Hinged floor panel for a resting place in the caged ladder of a 30 m mast. A climber pushes it up, passes, and can stand on it once it is shut. Distances run from the hinge line toward the ladder.

- Shut, it lies on side ledges 540 mm apart and on a sill that reaches 25 mm.
- The hinge axis is 20 mm above these seats. Lugs 26 x 4 mm stand astride the hinge line, 170 to 174 mm each side of the middle; leave 6 mm round them for welds.
- Two hinge straps, 8 mm thick, are welded on edge to its top, 161 to 169 mm each side of the middle. They reach 60 mm, and turn on screws in the lugs.
- Two ribs, 40 mm deep, cross its underside at 270 and 540 mm.
- It opens 90°. A catch then hooks over its free edge, at 640 mm.
- Upright, it passes a cage hoop between 565 and 605 mm that leaves 500 mm clear.
- A 12 mm pull rope joins it at 515 mm, 245 mm off the middle.
- Load: a fitter, 1,500 N. Wet boots must grip; a gloved hand must find a hold.
- 240 a year, outdoors.

The panel must bear a fitter, yet be light enough to push up from a ladder. I laser-cut it from 5 mm S235 plate and galvanise it with its ribs and hinge straps. The ribs carry most of the bending across the opening. That mesh is to be load-tested.

73 diamonds of 90 x 36 mm remove 73 x 1,620 x 5 mm³, or 4.6 kg, and leave strands nearly 9 mm wide. Their square edges grip a boot, and rain falls through.

The body is 580 mm wide, so it laps each ledge by 20 mm. At that width it would strike the hoop when upright. From 555 mm on it therefore narrows to a tongue of 460 mm, which passes with 20 mm to spare on each side and still reaches the catch.

Two notches clear the hinge lugs. A slot of 110 x 30 mm near the free edge takes a gloved hand, and a 14 mm hole takes the rope.

The part in build123d (millimetres):

```python
"""Rest trapdoor."""

from build123d import *

SHEET_R = 10
RUNG_L = 460
MESH_T, DIAMOND, MESH_PITCH, MESH_RIM = 5, (90, 36), (112, 46), 25
TRAP_L, TRAP_W, TRAP_EDGE = 640, 580, 4  # from the hinge line; shut, it ends 63 from the rungs
TONGUE_L = 85  # its end is as narrow as the ladder, to pass the lowest hoop
TRAP_HINGE_Y, TRAP_NOTCH, HAND_SLOT = 170, 6, (110, 30)
PULL_HOLE = 14
PULL_SPOT = (515, 245)
HINGE_LUG_W, HINGE_LUG_T = 26, 4
Z = Vector(0, 0, 1)
RIGHT = (Align.MIN, Align.CENTER)


def meshed(face, x, length, width):
    """The face with the staggered diamonds that fit in a field whose middle is at x."""
    across, along = int((length - DIAMOND[0]) / MESH_PITCH[0]), int((width - DIAMOND[1]) / MESH_PITCH[1])
    spots = [Pos(x + i * MESH_PITCH[0] / 2, j * MESH_PITCH[1] / 2) for i in range(-across, across + 1) for j in range(-along, along + 1) if (i + j) % 2 == 0]
    diamond = Wire.make_polygon([(DIAMOND[0] / 2, 0), (0, DIAMOND[1] / 2), (-DIAMOND[0] / 2, 0), (0, -DIAMOND[1] / 2)])
    return Face(face.outer_wire(), [*face.inner_wires(), *[spot * diamond for spot in spots]])


length = TRAP_L
width = TRAP_W
tongue = True
pull = PULL_SPOT

field = length - HAND_SLOT[1] - 4 * MESH_RIM
with BuildPart() as door:
    with BuildSketch(mode=Mode.PRIVATE) as outline:
        with Locations((TRAP_EDGE, 0)):
            Rectangle(length - TRAP_EDGE - TONGUE_L * tongue, width, align=RIGHT)
            Rectangle(length - TRAP_EDGE, RUNG_L, align=RIGHT)
        fillet(outline.vertices().filter_by_position(Axis.X, length / 2, length + 1), SHEET_R)
        with GridLocations(0, 2 * TRAP_HINGE_Y + HINGE_LUG_T, 1, 2):
            Rectangle(HINGE_LUG_W + 2 * TRAP_NOTCH, HINGE_LUG_T + 2 * TRAP_NOTCH, mode=Mode.SUBTRACT)
        if pull:
            with Locations(pull):
                Circle(PULL_HOLE / 2, mode=Mode.SUBTRACT)
        with Locations((length - 1.5 * MESH_RIM - HAND_SLOT[1] / 2, 0)):
            SlotOverall(*HAND_SLOT, rotation=90, mode=Mode.SUBTRACT)
    extrude(meshed(outline.face(), 1.5 * MESH_RIM + field / 2, field, width - 2 * MESH_RIM), MESH_T, dir=Z)

result = door.part
```
